- Lets operators watch wafers being coated, keeps their hands out, and holds back the blue and ultraviolet light that spoils photoresist.
- It is bonded behind a steel door's window, 560 wide and 765 high. Datum: the window's middle, seen from outside.
- Room behind the door's sheet: 614 wide and 804 high, between flanges and lock.
- A hinge bar 12 wide and 564 long lies against the sheet, upright, its centreline 296 to the right and its middle level with the datum.
- The door's handle stands on the pane: two M4 screws 232 to the left, at 38 above and 62 below the middle.
- Loads: a person leans on it with 200 N, and the handle is pulled daily.
- Clean room. 60 a year.

Amber acrylic gives colour and guard in one sheet. It is 5 mm thick, weighs 2.8 kg, and the laser cuts outline and holes in one pass. How much blue light still gets through has to be measured.

At 598 x 803 mm the pane laps the steel by 19 mm nearly all round. On the hinge side its edge is cut back by 10.5 mm over a length of 570 mm, to clear the hinge bar; 8.5 mm of lap remain there. The total is about 45,800 mm², so a push of 200 N loads the bond with only 0.004 MPa on average.

The handle's screws pass through two 5 mm holes. The extra millimetre keeps M4 threads from pressing on the edge of a hole, where acrylic cracks first. They lie 48 mm inside the steel's edge. Since the pane sits behind the sheet, a pull on the handle presses it against the steel and doesn't peel it off.

CAD program (CadQuery, mm):

```python
"""Window pane."""

import cadquery as cq

WIDTH = 1400
FRAME_Z, FRAME_HEIGHT = 110, 1700
POST = 80
OPEN_X = WIDTH / 2 - POST
FRAME_TOP = FRAME_Z + FRAME_HEIGHT
LINTEL_Z = FRAME_TOP - POST
SEAM_Z = 905
PANE_T, PANE_INSET = 5, 11
HINGE_LEAF, HINGE_HOLES, HINGE_OFFSET = (28, 48, 5), (17, 22), 3
HINGE_BAR = (12, 5)
HANDLE_PITCH = 100
HINGES, HANDLE = 516, (78, -12)

size = (OPEN_X - 2 * PANE_INSET, LINTEL_Z - SEAM_Z - 2 * PANE_INSET)
bar_x = OPEN_X / 2 + HINGE_OFFSET - HINGE_HOLES[0]
hinge_bar_length = HINGES + HINGE_LEAF[1]
handle_middle = (HANDLE[0] - OPEN_X / 2, HANDLE[1])

pocket = (
    cq.Workplane("XY", origin=(bar_x, 0, -PANE_T))
    .box(HINGE_BAR[0] + 3, hinge_bar_length + 6, PANE_T, centered=(True, True, False))
    .edges("|Z")
    .fillet(3)
)

result = (
    cq.Workplane("XY", origin=(0, 0, -PANE_T))
    .box(*size, PANE_T, centered=(True, True, False))
    .edges("|Z")
    .fillet(4)
    .cut(pocket)
    .faces(">Z")
    .workplane(origin=(*handle_middle, 0))
    .rarray(1, HANDLE_PITCH, 1, 2)
    .hole(5)
)
```
